- The visible foot of a toy gecko that climbs glass. It joins a suction cup to the foot's valve housing and should look like five spread toes.
- Datum: the glass under the foot's axis, z up.
- Cup: silicone, 28.4 mm across, lip on the glass. Its neck is 6.4 mm across from z 3.9 to 5.3, with a head 9.2 mm across above. When the cup is squeezed flat, the foot must press its lip down all round.
- Valve housing: two round plugs, 10.68 mm across at z 16.2 and tapering downward by 0.7 degrees a side, pressed in from above. The upper has a locking bead 0.09 mm high at z 13.
- Toward the body, anything more than 16.8 mm from the axis must stay below z 8.
- Load: a pull of 2.3 N with a moment of 85 N mm.
- 240,000 a year, for indoor use.

A hub, a ring and five toes make one ABS injection moulding. The hub's bore is 10.6 mm at its mouth, so the plugs press in with 0.08 mm of squeeze, and a shallow groove at z 13 catches the bead. Its floor fills the 1.4 mm between the cup's body and head, with a 6.4 mm hole for the neck.

The ring is 31.8 mm across and 2.6 wide, with its underside at z 2. It overlaps the cup's lip by 0.9 mm all round and bears on it once the cup is flat.

Each toe hangs on two thin ribs, about 1 mm thick, which carry the moment from hub to ring. Twin ribs give depth without a thick section that would sink. Solid toes would be up to 4 mm thick, and their tops would sink. So each toe has two pockets from below, which leave a roof of about 1.5 mm and sides of about 1.1 mm. The strip between them, from 13.2 to 14.2 mm from the axis, bears on the cup's lip. It is only 1 mm thick, less than the roof, so that it hardly marks the top. The hub has ten sides, a wide one toward each toe, and its wall is about 1.2 mm at the thinnest. Apart from the shallow groove, which strips, all faces draw straight up or down, so the mould needs no slides. Under the ribs the lower half of the mould shapes the hub's side. The hub widens downward and would catch there by 0.08 mm, so a foot under each rib, at most 0.3 mm thick, covers that side and leans outward by 0.7 degrees as it rises.

The part in CadQuery (millimetres):

```python
"""Foot ring. Five toes on twin ribs; the ring presses the cup's lip on the glass when the cup is flat."""

import math
import cadquery as cq


def polar(length, angle):
    return length * math.cos(math.radians(angle)), length * math.sin(math.radians(angle))


DRAFT = 0.7
BEAD = 0.09  # the ring that locks a wide seat; low enough to strip from the mould
TOES, RING_D, RING_W, RING_Z, RING_T, TOE_R, TOE_W, TOE_L = 5, 31.8, 2.6, 2, 1.8, 14.4, 5.6, 6.4
RIB_TOP, RIB_UNDER, RIB_Y, RIB_T, RIB_TURN = [(6.2, 9.2), (9.8, 8.1), (12.6, 5.4)], [(11, 3.9), (8.9, 5.7), (6.2, 6.4)], 2.2, 1.05, 6
RIB_FOOT = 7.1  # how far a rib's foot reaches at the hub's underside; just past the hub's side
TOE_ROOF, TOE_POCKETS = 1.5, [[(12.4, -0.6), (13.2, -1.4)], [(14.2, -1.6), (15.3, -1.6), (16.3, -0.8)]]  # half outlines; the strip between the two bears on the cup's lip
HUB_Z, HUB_FLOOR, HUB_TOP, HUB_R, HUB_BORE = 3.9, 5.3, 16.2, 7.5, 10.6
CUP_NECK = 6.4
SLEEVE_BEAD_Z = 13
LEAN = math.tan(math.radians(DRAFT))


def bead(r, z):
    """The ring round a seat of radius r about z, or its groove."""
    corners = both([(r - 0.3, 0.6), (r - 0.05, 0.6), (r + BEAD, 0.15)])
    return cq.Workplane("XZ", origin=(0, 0, z)).polyline(corners).close().revolve()


def both(half):
    """An outline from its half on one side of the first axis."""
    return half + [(u, -v) for u, v in half[::-1] if v]


def tower_section(r, narrow):
    """Ten sides: a wide one toward each toe, and a narrow one between."""
    return [polar(r, 90 + (k + 0.5) * 360 / TOES + way * narrow) for k in range(TOES) for way in (-1, 1)]


rib = (
    cq.Workplane("XZ")
    .moveTo(*RIB_TOP[0])
    .threePointArc(*RIB_TOP[1:])
    .lineTo(RIB_TOP[-1][0], RIB_UNDER[0][1])
    .lineTo(*RIB_UNDER[0])
    .threePointArc(*RIB_UNDER[1:])
    .close()
    .extrude(RIB_T, both=True)
)
# the foot covers the hub's side, so that the lower half of the mould draws
rib_foot = (
    cq.Workplane("XZ")
    .polyline([(6.4, HUB_Z), (RIB_FOOT, HUB_Z), (RIB_FOOT + (7 - HUB_Z) * LEAN, 7), (6.4, 7)])
    .close()
    .extrude(1, both=True)
)
rib_sides = (
    cq.Workplane("XY", origin=(RING_D / 2, 0, HUB_Z))
    .rect(RING_D, RIB_T)
    .extrude(HUB_TOP - HUB_Z, taper=DRAFT)
)
rib = rib.union(rib_foot).intersect(rib_sides)

over_toe = (
    cq.Workplane("XZ")
    .polyline([(10, 6.5), (TOE_R, 5.5), (19, 4.1), (19, 8), (10, 8)])
    .close()
    .extrude(4, both=True)
)
pockets = [
    cq.Workplane("XY", origin=(0, 0, RING_Z))
    .polyline(both(half))
    .close()
    .extrude(4, taper=DRAFT)
    .cut(over_toe.translate((0, 0, -TOE_ROOF)))
    for half in TOE_POCKETS
]

toe = (
    cq.Workplane("XY", origin=(TOE_R, 0, RING_Z))
    .slot2D(TOE_L, TOE_W)
    .workplane(offset=2.1)
    .slot2D(TOE_L, TOE_W)
    .workplane(offset=2)
    .slot2D(TOE_L - 1.9, TOE_W - 1.9)
    .loft(ruled=True)
    .cut(over_toe)
)
for way in (1, -1):
    toe = toe.union(rib.rotate((0, 0, 0), (0, 0, 1), -way * RIB_TURN).translate((0, way * RIB_Y, 0)))

tower = (
    cq.Workplane("XY", origin=(0, 0, HUB_Z))
    .polyline(tower_section(HUB_R, 14))
    .close()
    .workplane(offset=HUB_TOP - HUB_Z)
    .polyline(tower_section(HUB_R - 0.25, 10.5))
    .close()
    .loft(ruled=True)
)
bore = (
    cq.Workplane("XZ")
    .polyline([
        (0, 0),
        (CUP_NECK / 2, 0),
        (CUP_NECK / 2, HUB_FLOOR),
        (HUB_BORE / 2 - (HUB_TOP - HUB_FLOOR) * LEAN, HUB_FLOOR),
        (HUB_BORE / 2, HUB_TOP),
        (0, HUB_TOP),
    ])
    .close()
    .revolve()
)

ring = (
    cq.Workplane("XY", origin=(0, 0, RING_Z))
    .circle(RING_D / 2)
    .circle(RING_D / 2 - RING_W)
    .extrude(RING_T)
    .faces(">Z")
    .edges()
    .chamfer(0.4)
    .union(tower)
)
for k in range(TOES):
    angle = 90 + k * 360 / TOES
    ring = ring.union(toe.rotate((0, 0, 0), (0, 0, 1), angle))
    for pocket in pockets:
        ring = ring.cut(pocket.rotate((0, 0, 0), (0, 0, 1), angle))  # after the ring, which would fill them
ring = ring.cut(bore).cut(bead(HUB_BORE / 2 - (HUB_TOP - SLEEVE_BEAD_Z) * LEAN + 0.02, SLEEVE_BEAD_Z))

result = ring
```
